Needed: 200 a year of the plate that closes the top of a crawler's welded box beam. The beam's two walls are 3,040 mm long and 9.5 mm thick, with outer faces 380 mm apart. At the front a wheel stands up through the plate: its treads are 170 mm wide and 488 mm in diameter, and its 66 mm wide middle flange is 532 mm in diameter. The wheel's axis lies 157 mm below the plate's underside and moves between 35 and 236 mm behind the beam's front end. Behind the wheel the beam, about 310 mm deep between its flanges' middles, bends by 54 kN m; a separate doubler will strengthen the part beside the wheel. People handle the beam, which works outdoors in mud.

The plate is the beam's upper flange and must let the wheel through. The bending puts 54 / 0.31 = 174 kN into it. At 368 × 9.53 mm that is 50 MPa, so S355 plate of the walls' thickness is enough. It is laser-cut in one piece.

The width of 368 mm leaves a 6 mm step along each wall's outer edge, where the fillet weld lies.

The slot is 192 mm wide, 11 mm clear of the treads on each side, and runs 470 mm back from the front. With the wheel fully back, its flange reaches 451 mm, which leaves 19 mm. The slot's inner corners have an 80 mm radius, because the fork's bending gathers there; the treads' edges still pass them by about 4 mm.

The outline's edges are broken by 0.5 mm on both faces, for hands and paint.

CAD program (OpenSCAD, mm):

```openscad
// Top plate. x runs forward from a point 520 mm behind its rear end, so the beam's front end is at x = 3560; y = 0 is the beam's middle, and z = 0 the plate's underside.

$fn = 192;

BEAM_X = [520, 3560];
BEAM_HALF = 190;
WALL_T = 9.53;
CORNER_STEP = 6;
EDGE_BREAK = 0.5;  // on the cut edges that a hand meets
FORK_X = 3090;
FORK_HALF = 96;
FORK_R = 80;

half = BEAM_HALF - CORNER_STEP;
t = WALL_T;
eps = 0.01;

// A rectangular plate with all its upper and lower edges chamfered.
module blank() {
    length = BEAM_X[1] - BEAM_X[0];
    hull() {
        translate([BEAM_X[0], -half, EDGE_BREAK])
            cube([length, 2 * half, t - 2 * EDGE_BREAK]);
        translate([BEAM_X[0] + EDGE_BREAK, -half + EDGE_BREAK, 0])
            cube([length - 2 * EDGE_BREAK, 2 * (half - EDGE_BREAK), t]);
    }
}

// A layer of the slot, open to the front, with corner radius r1 below and r2 above.
module slot(z, h, r1, r2) {
    hull()
        for (x = [FORK_X + FORK_R, BEAM_X[1] + FORK_R], side = [-1, 1])
            translate([x, side * (FORK_HALF - FORK_R), z])
                cylinder(h = h, r1 = r1, r2 = r2);
}

// The slot in which the wheel turns, flared at both faces to break its edges.
module fork() {
    flare = EDGE_BREAK + eps;
    slot(-eps, t + 2 * eps, FORK_R, FORK_R);
    slot(-eps, flare, FORK_R + flare, FORK_R);
    slot(t - EDGE_BREAK, flare, FORK_R, FORK_R + flare);
}

difference() {
    blank();
    fork();
}
```
